A rocking rod moves this diaphragm to pump air, water vapour and ethanol vapour. It must seal the chamber above it from the crankcase below.

**Middle clamp.** The rod's top is flat to radius 14.5 mm, rises 3 mm by radius 20, then runs level. A plate of matching shape clamps out to radius 23. Its central boss, radius 6.4, stops on the rod and leaves a gap of 1.8 mm.

**Rim clamp.** A recess of radius 46 mm, clamped outside radius 42, again with a 1.8 mm gap set by metal.

**Motion.** The middle clamp's edge moves 3 mm above and 3 mm below the rim, 1,400 times a minute, and rocks 2.2° each way. Target life is 1,000 hours.

**Load.** Up to 0.8 bar of vacuum above. A formed polyester ply, 0.25 mm thick, is supplied to be moulded in and takes the pull.

**Number.** 10,000 a year.

Ethanol vapour and constant flexing suggest fluororubber, compression moulded round the ply. The body is 1.8 mm thick, equal to the metal gaps, with about 0.8 mm of rubber on each side of the ply.

The ply can't stretch, so a flat diaphragm would fight the stroke. I mould this one with the inner edge of its flexing band 3 mm below its rim, half the stroke. It then turns over into its mirror image at the other end. Radii of 22 mm blend the flexing band into both clamps.

Sealing is left to three beads on the upper face: at the hole, at the plate's edge and at the rim. Each is 2.6 mm wide and 0.4 mm high. Once the metal closes to 1.8 mm, they are squeezed from 2.2, which is 18%, however hard the screws are tightened. The outside radius is 45.9 mm, so the recess centres it. Life remains to be proved by an endurance run.

The beads need room beside them, or they would keep the metal from closing. Rubber yields but hardly shrinks, and the body already fills the gaps. Each bead has 0.4 × (2.6 + 1.8) / 2 = 0.88 mm² of section to lose, while the play at the hole and at the rim offers only 0.1 × 1.8 = 0.18 mm².

So the upper face has a groove 2.6 mm wide and 0.5 mm deep just outside the hole's bead, which takes 2.6 × 0.5 = 1.3 mm². The same groove lies just inside the bead at the plate's edge. Only 0.9 mm of its width is level, so it follows the slope down at the same depth, and takes 1.4 mm². About 0.3 mm of rubber still covers the ply under both.

Outside the rim's bead only 0.9 mm is left. A step 0.5 mm deep in the upper face alone would give 0.9 × 0.5 + 0.18 = 0.63 mm², too little, so both faces are stepped: 2 × 0.9 × 0.5 + 0.18 = 1.08 mm². The 0.8 mm thick edge between the steps covers the ply's end and centres the diaphragm.

The model, in build123d:

```python
"""Diaphragm. Dished by half the stroke, so it turns over into its mirror image without stretching its ply."""

import math
from build123d import *

SEAT_Z = 150
CHAMBER_R = 42
AXIS_Z, THROW, ROD_L = 68, 3, 79
CRANK_Z = AXIS_Z - THROW
ROD_TOP_Z = CRANK_Z + ROD_L
ROD_FLAT_R = 14.5
ROD_DISH_R = 20
ROD_DISH_H = 3
DIAPHRAGM_T, PLY_T, BEAD_H, BEAD_W = 1.8, 0.25, 0.4, 2.6  # metal seats close on DIAPHRAGM_T, so each bead is squeezed 18%
RELIEF_H = 0.5  # depth of the grooves and steps that take the beads' rubber
BOSS_R, CLAMP_R, RIM_R, FLEX_R, FLEX_RUN = 6.5, 23, 46, 22, 2.5  # the diaphragm flexes between CLAMP_R and CHAMBER_R
CUT = Mode.SUBTRACT


def turned(*points):
    """A body of revolution about z through (r, z) points; a third number rounds that corner."""
    with BuildPart() as body:
        with BuildSketch(Plane.XZ) as section:
            Polygon(*[p[:2] for p in points], align=None)
            for r, z, radius in (p for p in points if len(p) == 3):
                fillet(section.vertices().sort_by_distance((r, z, 0))[0], radius)
        revolve(axis=Axis.Z)
    return body.part


def dish(lift, edge):
    """The diaphragm's section from its hole to the radius edge, lift above its underside."""
    land, rim = ROD_DISH_H + lift, SEAT_Z - ROD_TOP_Z + lift
    inset = lift * math.tan(math.atan2(ROD_DISH_H, ROD_DISH_R - ROD_FLAT_R) / 2)
    return [(BOSS_R, lift), (ROD_FLAT_R - inset, lift), (ROD_DISH_R - inset, land), (CLAMP_R + FLEX_RUN, land, FLEX_R), (CHAMBER_R - FLEX_RUN, rim, FLEX_R), (edge, rim)]


def make_diaphragm_ply():
    """Woven polyester in the diaphragm's middle plane carries the gas load."""
    return turned(*dish((DIAPHRAGM_T - PLY_T) / 2, RIM_R - 1), *dish((DIAPHRAGM_T + PLY_T) / 2, RIM_R - 1)[::-1])


def bead_reliefs():
    """Room for the rubber that the beads displace: a groove beside each inner bead, and a step in both faces outside the rim's."""
    floor, top, rim_z = DIAPHRAGM_T - RELIEF_H, DIAPHRAGM_T + BEAD_H, SEAT_Z - ROD_TOP_Z
    hole, edge, rim = BOSS_R + 0.4 + BEAD_W, CLAMP_R - BEAD_W, CHAMBER_R + 0.4 + BEAD_W
    crest, land = dish(floor, RIM_R)[2]
    foot = land - (crest - edge + BEAD_W) * ROD_DISH_H / (ROD_DISH_R - ROD_FLAT_R)  # the groove at the plate's edge follows the slope
    return [turned((hole, floor), (hole + BEAD_W, floor), (hole + BEAD_W, top), (hole, top)),
            turned((edge - BEAD_W, foot), (crest, land), (edge, land), (edge, land + 1), (edge - BEAD_W, land + 1)),
            turned((rim, rim_z + floor), (RIM_R, rim_z + floor), (RIM_R, rim_z + top), (rim, rim_z + top)),
            turned((rim, rim_z - 1), (RIM_R, rim_z - 1), (RIM_R, rim_z + RELIEF_H), (rim, rim_z + RELIEF_H))]


def diaphragm_body():
    with BuildPart() as body:
        add(turned(*dish(0, RIM_R - 0.1), *dish(DIAPHRAGM_T, RIM_R - 0.1)[::-1]))
        add(bead_reliefs(), mode=CUT)
        for r, z in ((BOSS_R + 0.4, 0), (CLAMP_R - BEAD_W, ROD_DISH_H), (CHAMBER_R + 0.4, SEAT_Z - ROD_TOP_Z)):  # beads at the hole, the plate's edge and the rim
            add(Pos(0, 0, z + DIAPHRAGM_T) * turned((r, 0), (r + BEAD_W, 0), (r + BEAD_W - 0.4, BEAD_H), (r + 0.4, BEAD_H)))
    return body.part


with BuildPart() as diaphragm:
    add(diaphragm_body())
    add(make_diaphragm_ply(), mode=CUT)

result = diaphragm.part
```
